A removable trolley handle has tubular steel legs that stand in sockets. This piece closes the end of a leg, becomes its foot and lets a screw pull it down. Heights are from the socket's floor.

- Leg: tube 25 mm outside and 20 mm inside, ending 8 mm up. The piece is welded to it.
- Socket: 25.8 mm bore with a 1.5 mm lead-in at the mouth. Its floor is 4 mm thick with a 13 mm hole.
- Screw: M12 x 50 from below, tightened to a 33 kN clamp. It must stay tight through years of pushing.
- Moment at the foot: 130 N m in a central push, which must not open the joint. Off-centre pushes reach 180 N m.
- The leg should find its socket when lowered by hand.
- Needed: 4,000 a year.

The joint depends on the foot's bearing ring. With 23 mm outside and 16 mm inside, a 33 kN clamp keeps it shut up to 142 N m, above the 130 N m of a central push. At 180 N m the heel lifts and the far edge just passes yield: to be tested.

The piece is turned from weldable S355 bar, 48 mm long. A 19.8 mm spigot enters the tube, whose end rests on a 21 mm shoulder. Below the shoulder a tapered groove opens to the full 25 mm, so the butt weld can reach through the tube's wall.

The hole is 13 mm clear for the first 25 mm, then tapped M12. With the socket's floor, that leaves 29 mm of screw free to stretch, which keeps it tight, and 21 mm of thread engaged. The foot tapers from 25 to 23 mm, and with the socket's lead-in it catches a leg 2.9 mm off line. Sole and thread are masked from the powder coat.

The part in CadQuery (millimetres):

```python
"""Leg plug."""

import cadquery as cq

TUBE_D = 25
PLUG_D, PLUG_H, PLUG_EDGE = 19.8, 48, 1  # a long plug in each leg; its head is the leg's foot
FOOT_H, FOOT_D, FOOT_SINK, FOOT_LEAD = 8, 23, 16, 2  # the foot stands on a bare ring and tapers to find its socket
SHOULDER_D, GROOVE_H = 21, 3.5  # the tube stops on a shoulder and is butt-welded through its wall in the groove
RETAINER_D = 12
RETAINER_HOLE, STRETCH_L = 13, 25  # the plug's thread begins this far up, so that the screw stretches and stays tight

plug = (
    cq.Workplane("XZ")
    .polyline([(0, 0), (FOOT_D / 2, 0), (TUBE_D / 2, FOOT_LEAD), (TUBE_D / 2, FOOT_H - GROOVE_H), (SHOULDER_D / 2, FOOT_H),
               (PLUG_D / 2, FOOT_H), (PLUG_D / 2, PLUG_H), (0, PLUG_H)])
    .close()
    .revolve(360, (0, 0, 0), (0, 1, 0))
    .faces(">Z").edges().chamfer(PLUG_EDGE)
    .faces("<Z").workplane().cskHole(RETAINER_HOLE, FOOT_SINK, 90, depth=STRETCH_L)
    .faces(">Z").workplane().hole(RETAINER_D)
)

result = plug
```
